- A small free roller at the end of a pool robot. When the robot rocks onto it, it rolls at the angle of its fork and so steers.
- Fork: 21 mm between the legs; pin Ø4 across them, 24 mm above the floor when the robot stands level.
- The roller must then hang about 1 mm clear of the floor.
- Fork crown: 25.4 mm above the pin's axis.
- Worst load: 110 N, if the full robot is set down on this end first.
- Runs under water with grit, without lubricant, on tiles or liner.
- Quantity: 60,000 a year.

With the pin 24 mm up and 1 mm to spare, the largest diameter is 46 mm. I give that only to a narrow rounded ridge; the body beside it is 40 mm across and 18 mm wide. The ridge makes the contact a short line that follows the fork's angle. It sits 5.5 mm off the roller's middle.

Acetal slides on wet stainless steel without grease, so the bore is the bearing. It is 4.2 mm in the middle and widens to about 4.4 mm at the ends, which gives grit a way out and the mould's two core pins their draft. The ridge loads the bore 5.5 mm off its narrow middle, so the roller tips by under a degree until one half of the 20.2 mm hub lies on the pin. There 110 N makes 110 / (4 × 10.1) = 2.7 MPa on average, which is still little for acetal. The hub stands proud of the rim at both sides, so only it can touch the fork, with 0.4 mm of play each side.

A single web, 2.6 mm thick, lies right under the ridge and takes the load straight to the hub. The injection mould parts on the ridge.

CAD program (build123d, mm):

```python
"""Roller. The pin's axis, level in use, is Z here; z = 0 is at the ridge, and the roller's middle at z = -5.5."""

from build123d import *

THIN_FILLET = 1.2
ROLLER_D, RIDGE_D, ROLLER_W, RIDGE_AT, ROLLER_PIN = 40, 46, 18, 5.5, 4

r, near, far, bore = ROLLER_D / 2, ROLLER_W / 2 - RIDGE_AT, -ROLLER_W / 2 - RIDGE_AT, ROLLER_PIN / 2 + 0.22
with BuildPart() as roller:
    with BuildSketch(Plane.XZ) as section:
        Polygon((bore - 0.12, -RIDGE_AT), (bore, far - 1.1), (4, far - 1.1), (4.3, -1.3), (r - 2.6, -1.3), (r - 2.3, far), (r - 0.3, far), (r, -1.6), (RIDGE_D / 2, -1.2), (RIDGE_D / 2, 1.2),
                (r, 1.6), (r - 0.1, near), (r - 2.4, near), (r - 2.6, 1.3), (4.2, 1.3), (4, near + 1.1), (bore, near + 1.1), align=None)
        fillet(section.vertices().filter_by_position(Axis.Y, -1.7, 1.7).filter_by_position(Axis.X, r - 0.1, RIDGE_D), 1)  # the ridge and its roots
        fillet(section.vertices().filter_by_position(Axis.Y, -1.4, 1.4).filter_by_position(Axis.X, 4, r - 2), THIN_FILLET)
    revolve(axis=Axis.Z)

result = roller.part
```
